A wire drawing machine's capstan shaft runs in a steel sleeve, 90 mm outside and 62 mm inside, that fits in a bore in the 12 mm front wall and ends flush with the wall's front face; this part fixes the sleeve to the wall and holds the shaft's front bearing in it. The bearing, a 6206 (30 × 62 × 16 mm), rests against a shoulder in the sleeve with its front 4 mm behind the wall's face, and only its outer ring, outside 54 mm, may be touched, while a 39 mm spacer turns with the shaft through the middle. Wire and chain pull square to the shaft and load the wall's bore, so the part only holds things endwise; the capstan turns 36 mm in front of the wall, emulsion may splash, and 40 are needed a year.

One ring can do both jobs, as the wall and the sleeve end in the same plane. I turn it from S235, 160 mm across and 12 mm thick, and paint its front and rim. Its back and spigot are masked, as a coat of 0.06 mm would add 0.12 mm to the spigot's diameter, which has only 0.05 mm of play. The ring's 12 mm, and the 0.4 mm by which its spigot sets the shaft back, leave 23.6 mm to the capstan.

A spigot of 61.95 mm centres the ring in the sleeve. It is 4.4 mm long, as one of 4 mm would just reach the bearing at nominal sizes, but wouldn't surely hold it against its shoulder: the bearing may be 0.12 mm narrow, and with 0.1 mm of turning error each on the sleeve's seat and the spigot, up to 0.32 mm of play would be left. The M6 screws draw the sleeve forward until the bearing is gripped, and 0.08 to 0.6 mm stays open between the sleeve's end and the ring. A 54 mm recess keeps it off everything but the outer ring. The middle bore is 41 mm, 1 mm clear of the turning spacer all round, which leaves splashes only a narrow gap.

Four M6 screws go into the sleeve's end on a 76 mm circle, midway between its 62 mm bore and 90 mm outside. Three M8 screws on a 130 mm circle hold the ring to the wall, with 16 mm of metal between their threads and the wall's 90 mm bore. All seven heads sit in counterbores 6 mm deep. That sinks the M6 heads flush, while the M8 heads, 8 mm high, stand 2 mm proud and pass the capstan at 21.6 mm.

CAD program (OpenSCAD, mm):

```openscad
// Quill flange: the ring that holds the sleeve, or quill, to the wall.
// The shaft's axis is z; z = 0 is the wall's front face, and z rises into the wall.

$fn = 192;
eps = 0.01;

CLEAR = [[4, 4.5], [5, 5.5], [6, 6.6], [8, 9], [10, 11], [12, 13.5], [16, 17.5]];  // clearance holes, ISO 273
COUNTERBORE = [[6, 11], [8, 14]];
B6206 = [30, 62, 16];
QUILL_BEARING_Y = [4, 397];
QUILL_PCD = 76;
// the first of each pair is this ring's; the second belongs to a smaller ring that isn't built here
QUILL_FLANGE_D = [160, 136];
QUILL_FLANGE_PCD = [130, 114];
QUILL_FLANGE_T = 12;
QUILL_FLANGE_BORE = 41;
QUILL_FLANGE_RECESS = 54;
BEARING_GRIP = 0.4;  // extra length of the spigot, so that it grips even a narrow bearing

d = QUILL_FLANGE_D[0];
pcd = QUILL_FLANGE_PCD[0];

face = -QUILL_FLANGE_T;
spigot = B6206[1] - 0.05;
end = QUILL_BEARING_Y[0] + BEARING_GRIP;
face_chamfer = 2;
spigot_chamfer = 0.5;

function circle_of(pcd, count, start = 0) =
    [for (k = [0 : count - 1]) pcd / 2 * [cos(start + 360 * k / count), sin(start + 360 * k / count)]];

// Holes that start at the flange's face and go up.
module drill(points, d, depth) {
    for (p = points)
        translate([p[0], p[1], face - eps])
            cylinder(d = d, h = depth + eps);
}

module turned() {
    rotate_extrude()
        polygon([
            [QUILL_FLANGE_BORE / 2, face],
            [d / 2 - face_chamfer, face],
            [d / 2, face + face_chamfer],
            [d / 2, 0],
            [spigot / 2, 0],
            [spigot / 2, end - spigot_chamfer],
            [spigot / 2 - spigot_chamfer, end],
            [QUILL_FLANGE_RECESS / 2, end],
            [QUILL_FLANGE_RECESS / 2, 0],
            [QUILL_FLANGE_BORE / 2, 0]
        ]);
}

module flange() {
    difference() {
        turned();
        for (set = [[circle_of(QUILL_PCD, 4, 45), 6], [circle_of(pcd, 3, -90), 8]]) {
            holes = set[0];
            size = set[1];
            drill(holes, lookup(size, CLEAR), QUILL_FLANGE_T + eps);
            drill(holes, lookup(size, COUNTERBORE), QUILL_FLANGE_T / 2);
        }
    }
}

flange();
```
